A light sheet guard on a pipe threading machine swings about a round carriage sleeve, and this part is all that holds it there. The sleeve is 44 mm across, with a shallow groove 42.4 mm across and 19.4 mm wide where the part sits. The guard's underside is 25.9 mm from the sleeve's axis and has a 4.1 mm hole for a 4 mm blind rivet, whose tail stands 3.9 mm below that underside. The guard weighs about 0.2 kg, with its centre some 57 mm from the sleeve's axis, so roughly 0.1 N m must hold it at any angle over 115 degrees. Users should be able to pull it off and push it back without tools, with oily hands. Quantity: 1,500 a year.

Snapping on, gripping and turning with friction can all come from one bent strip. It is spring steel, 0.8 mm thick and 19 mm wide, cut, formed and tumbled to take off the sharp edges. The width leaves 0.2 mm at each side of the groove, which keeps the guard from sliding along the sleeve.

A flat crown, 8 mm long with a 4.1 mm hole, is riveted under the guard. Its inner face stands 3.9 mm off the groove, so the rivet's tail clears the sleeve by 0.8 mm.

From the crown two legs run down and curve round the groove on a 21.1 mm inside radius. On the sleeve they end 100 and 105 degrees round from the crown, past the sleeve's widest place, so they must spring open to come off. One leg ends in a lip bent outwards 60 degrees, which leads the clip onto the sleeve and gives a finger something to pull. The program draws the clip free, before it is sprung onto the sleeve. Made to the shape it has on the sleeve, it would hardly grip: its radius is only 0.1 mm under the groove's, which would press each leg on with about 2 N. At an oily friction of 0.1 that would hold 0.01 N m, a tenth of what the guard needs. So the bend beside the crown is closed by 5 degrees more on each leg, from 48 to 53 degrees. Sprung onto the sleeve, each leg presses with some 35 N, and the two hold about 0.15 N m. The holding friction is to be tested with oil on the sleeve.

The part in CadQuery (millimetres):

```python
"""Guard clip. Lies with its crown on the xy plane and its legs up.

Drawn free; on the sleeve, each leg springs open by CLIP_FREE.
"""

import math
import cadquery as cq

CLIP_W = 19
CLIP_T = 0.8
SEAT_R = 21.2
CROWN = 8
CLIP_FREE = 5  # each leg is bent so many degrees further than it sits
FOOT_LEG = [CROWN / 2, (48 + CLIP_FREE, 4), 13, (52, SEAT_R - 0.1), 1, (-60, 3.2), 7]
PLAIN_LEG = [CROWN / 2, (48 + CLIP_FREE, 4), 13, (57, SEAT_R - 0.1), 1]


def strip(path, thick, width):
    """A bent strip along x from flats and (angle, inside radius) bends; its underside starts at the origin."""
    way = 0
    middle = cq.Workplane("XZ").moveTo(0, thick / 2)
    for step in path:
        if isinstance(step, tuple):
            angle, radius = step
            chord = 2 * (radius + thick / 2) * math.sin(math.radians(abs(angle) / 2))
            along = math.radians(way + angle / 2)
            middle = middle.tangentArcPoint((chord * math.cos(along), chord * math.sin(along)))
            way += angle
        else:
            middle = middle.polarLine(step, way)
    return cq.Workplane("YZ").moveTo(0, thick / 2).rect(width, thick).sweep(middle.wire())


# The legs meet at the middle of the crown
clip = strip(PLAIN_LEG, CLIP_T, CLIP_W).union(strip(FOOT_LEG, CLIP_T, CLIP_W).mirror("YZ"))

result = clip.cut(cq.Workplane("XY").circle(4.1 / 2).extrude(CLIP_T))
```
